This is the front housing of a delivery robot's head, for 300 robots a year, indoors. From the middle of its face (x left, y back, z up) it holds a touchscreen of 165 x 100 x 6 mm about z -4.5, with a lit area of 154.2 x 85.9 about z -5.5. At z 51.5 two lenses, 6.5 and 4.6 mm wide, look out at x 0 and 8.3; their board is screwed at x ±18, with its front at y 7, and a window of 30.7 x 11.7 x 1 mm is glued into the face before them. A stop button with a 12 mm thread stands on top at x -37, y 22, and may be hit with 200 N.

The neck's seat is at z -65.5, solid beyond x ±35.5, with M6 bolts at x ±42, y 27 and cables between them. M3 screws hold a retainer at y 11.2, at (±70, 51) and (±27, -59), and a lid at y 39.5, at (±56, ±59). Someone may push or pull with 250 N at z 60.

With 300 a year and this many bosses and pockets, printing in PA12 powder beats paying for a mould. The shell is 2.5 mm thick, 179 x 131 mm at the face and 183 mm wide at the back, and is painted.

The push sets the floor. 250 N acts 126 mm above the seat, which makes 31.5 N m. Tipping about the housing's rear edge, 14.5 mm from the bolts, pulls each with 1.1 kN. So the floor is 9 mm thick from x 33 outward, over the neck's solid parts. Pockets 2 mm deep hold steel nut plates of 14 x 20 mm; they spread the pull to about 4.4 MPa and can't turn.

The top is 5.5 mm thick over 44 mm round the stop button. The screen opening is 155 x 87 mm, about 0.5 mm clear of the lit area, and small ribs centre the module. Bosses take M3 inserts for retainer and lid.

The model, in CadQuery:

```python
"""Head bezel."""

import cadquery as cq

SIDES = (1, -1)
CLEAR = {3: 3.4, 4: 4.5, 5: 5.5, 6: 6.6}  # clearance holes, ISO 273
FOAM_SET = 2.7
SHELL_T, BOSS_D, INSERT_HOLE = 2.5, 8, 4
HEAD_W = 179
HEAD_BACK_W = 183
HEAD_H = 131
HEAD_D = 44
HEAD_R = 21
SCREEN, SCREEN_Z = (155, 87), -5.5
DISPLAY = (165, 100, 6)
DISPLAY_Z = -4.5
RETAINER_Y = SHELL_T + DISPLAY[2] + FOAM_SET
EYE, EYE_Z, EYE_DEPTH, LENSES = (31, 12), 51.5, 1.5, [(0, 6.5), (8.3, 4.6)]
EYE_SCREW_X = 18
EYE_BOARD_Y = 7
STOP_X = -37
STOP_Y = 22
STOP_D = 12
STOP_WALL, STOP_PAD_W = 5.5, 44
HEAD_BOLT_X, HEAD_BOLT_Y, HEAD_WAY, HEAD_WAY_Y = 42, 27, (44, 14), 28
HEAD_FLOOR, HEAD_FLOOR_X = 9, 33  # the floor is thick from the bolts outward
NUT_PLATE, NUT_SUNK = (14, 20, 6), 2  # their pockets keep the nut plates from turning
LID_SCREWS, LID_STEP = [(s * 56, e * 59) for e in SIDES for s in SIDES], 2
RETAINER_SCREWS = [(s * x, z) for x, z in ((70, 51), (27, -59)) for s in SIDES]


def grid(pitch, centre=(0, 0)):
    return sorted({(centre[0] + s * pitch[0] / 2, centre[1] + e * pitch[1] / 2) for s in SIDES for e in SIDES})


def across(y, z=0):
    """The upright plane at y, seen from the front; it extrudes forward."""
    return cq.Workplane("XZ", origin=(0, y, z))


def rounded(w, h, r):
    return cq.Sketch().rect(w, h).vertices().fillet(r).reset()


rear = HEAD_D - SHELL_T


def body(wall):
    """The head's tapered block, drawn in by wall at the front and sides."""
    front, back = [
        rounded(w - 2 * wall, HEAD_H - 2 * wall, HEAD_R - wall).moved(cq.Location((0, 0, -y)))
        for y, w in ((wall, HEAD_W), (rear, HEAD_BACK_W))
    ]
    return cq.Workplane("XZ").placeSketch(front, back).loft(ruled=True)


bezel = body(0).cut(body(SHELL_T))
bezel = bezel.faces("<Y").edges().chamfer(0.8)

# thick floor at the bolts, and a pad under the stop button
floor_y, floor_d = rear - LID_STEP - 0.5, rear - LID_STEP - SHELL_T
pads = (
    across(floor_y)
    .pushPoints([(s * (HEAD_FLOOR_X + HEAD_W / 4), -HEAD_H / 2) for s in SIDES])
    .rect(HEAD_W / 2, 2 * HEAD_FLOOR)
    .extrude(floor_d)
    .union(across(floor_y).center(STOP_X, HEAD_H / 2).rect(STOP_PAD_W, 2 * STOP_WALL).extrude(floor_d))
    .intersect(across(floor_y).placeSketch(rounded(HEAD_W - 1, HEAD_H - 1, HEAD_R - 0.5)).extrude(floor_d))
)
bezel = bezel.union(pads)

for places, top in ((LID_SCREWS, rear - LID_STEP), (RETAINER_SCREWS, RETAINER_Y)):
    bezel = bezel.union(across(top).pushPoints(places).circle(BOSS_D / 2 + 0.2).extrude(top - 1))
    bezel = bezel.cut(across(top).pushPoints(places).circle(INSERT_HOLE / 2).extrude(6))

eye_screws = [(s * EYE_SCREW_X, EYE_Z) for s in SIDES]
bezel = bezel.union(across(EYE_BOARD_Y).pushPoints(eye_screws).circle(2.75).extrude(EYE_BOARD_Y - 2))
bezel = bezel.cut(across(EYE_BOARD_Y).pushPoints(eye_screws).circle(0.85).extrude(5.5))

bolts = cq.Workplane("XY", origin=(0, 0, HEAD_FLOOR - HEAD_H / 2)).pushPoints(
    [(s * HEAD_BOLT_X, HEAD_BOLT_Y) for s in SIDES]
)
bezel = bezel.cut(bolts.rect(NUT_PLATE[0] + 0.5, NUT_PLATE[1] + 0.5).extrude(-NUT_SUNK))
bezel = bezel.cut(bolts.circle(CLEAR[6] / 2).extrude(-HEAD_FLOOR))

for pitch, size in (((DISPLAY[0] + 5.6, 56), (5, 2)), ((90, DISPLAY[1] + 5.6), (2, 5))):
    ribs = across(2).pushPoints(grid(pitch, (0, DISPLAY_Z))).rect(*size).extrude(1 - DISPLAY[2])
    bezel = bezel.union(ribs)  # they centre the display

bezel = bezel.cut(across(0, SCREEN_Z).placeSketch(rounded(*SCREEN, 2)).extrude(-SHELL_T))
for x, d in LENSES:
    bezel = bezel.cut(across(0, EYE_Z).center(x, 0).circle(d / 2 + 0.2).extrude(-SHELL_T))
bezel = bezel.cut(across(0, EYE_Z).placeSketch(rounded(*EYE, 5)).extrude(-EYE_DEPTH))

bezel = bezel.cut(
    cq.Workplane("XY", origin=(STOP_X, STOP_Y, HEAD_H / 2)).circle(STOP_D / 2 + 0.2).extrude(-STOP_WALL)
)
bezel = bezel.cut(
    cq.Workplane("XY", origin=(0, HEAD_WAY_Y, -HEAD_H / 2)).slot2D(*HEAD_WAY).extrude(SHELL_T)
)

result = bezel
```
